- Keeps fan leads out of the blades in a fan panel; one on each of four fans, so 12,000 a year.
- Datum: fan axis, at the front of its 80 mm square frame; y up, z forwards.
- Fan: two free 4.3 mm holes at (±35.75, -35.75), through a 4 mm flange. The next fan is 81.5 mm away in x.
- Leads: up to two, 2.4 mm thick, running along x in front of the frame.
- Housing wall: inner face at y = -40.9.
- Cover: back at z = 8.8, fitted afterwards. It is open from y = -38.25 to -33.75 and has a solid bar from there to -29.25.
- Must fit without tools, move to a new fan when one is changed, and never work loose into the blades.
- Indoors, beside wiring: flame class V-0.

The leads need only a fence between themselves and the fan. It is 78 mm long, 1.3 mm thick and 7.5 mm high, and stands 3.1 mm from the wall. One lead fits across that gap, and two stack to 4.8 mm, well below the fence's top.

At 12,000 a year it is injection moulded, in V-0 ABS, with 0.6° of draft on fence and ribs. Two 3.15 mm square pegs measure 4.45 mm across the corners, so the corners crush in the 4.3 mm holes and grip without tools. Their last 2 mm taper as a lead-in.

Grip alone may fade when the clip is moved to a new fan. The fence lies under an open slot of the cover and could rise through it. A rib over each peg therefore reaches about 2 mm under the solid bar, 1.3 mm behind it. The 4 mm peg cannot leave its hole while the cover is on.

The part in OpenSCAD (millimetres):

```openscad
// Cable clip. About the fan's axis; z = 0 is the front of its frame.

$fn = 96;

FAN_PITCH = 71.5;
FAN_FLANGE = 4;
// a fence on each fan keeps the leads between itself and the wall
CLIP_Y = -37.8;
CLIP_L = 78;
CLIP_H = 7.5;
CLIP_T = 1.3;
// square pegs, whose corners crush in the fan's free holes
CLIP_FOOT = [7.5, 4.5];
CLIP_PEG = 3.15;
CLIP_GRIP = 2;
CLIP_RIB = 5.5;  // a rib over each peg reaches under a bar of the cover, which keeps the peg in its hole
DRAFT = 0.6;  // degrees, on fence and ribs
FILLET = 0.4;  // upright corners of fence, ribs and feet
FAN_CORNERS = [for (x = [-1, 1], y = [-1, 1]) [x, y] * FAN_PITCH / 2];

holes = [for (p = FAN_CORNERS) if (p[1] < 0) p];

// Block with rounded upright corners, its sides leaning in by the draft
module block(size, h, draft = 0) {
    hull()
        for (x = [-1, 1], y = [-1, 1])
            translate([x * (size[0] / 2 - FILLET), y * (size[1] / 2 - FILLET), 0])
                cylinder(h = h, r1 = FILLET, r2 = FILLET - h * tan(draft));
}

module fence() {
    translate([0, CLIP_Y + CLIP_T / 2, 0])
        block([CLIP_L, CLIP_T], CLIP_H, DRAFT);
}

module ribs() {
    for (p = holes)
        translate([p[0], CLIP_Y + (CLIP_T + CLIP_RIB) / 2, 0])
            block([CLIP_T, CLIP_RIB], CLIP_H, DRAFT);
}

module feet() {
    for (p = holes)
        translate(p)
            block(CLIP_FOOT, CLIP_T);
}

module pegs() {
    for (p = holes)
        translate([p[0], p[1], -CLIP_GRIP])
            linear_extrude(height = CLIP_GRIP)
                square(CLIP_PEG, center = true);
}

// lead-in
module tips() {
    h = FAN_FLANGE - CLIP_GRIP;
    for (p = holes)
        translate([p[0], p[1], -CLIP_GRIP])
            mirror([0, 0, 1])
                linear_extrude(height = h, scale = 1 - 2 * h * tan(10) / CLIP_PEG)
                    square(CLIP_PEG, center = true);
}

union() {
    fence();
    ribs();
    feet();
    pegs();
    tips();
}
```
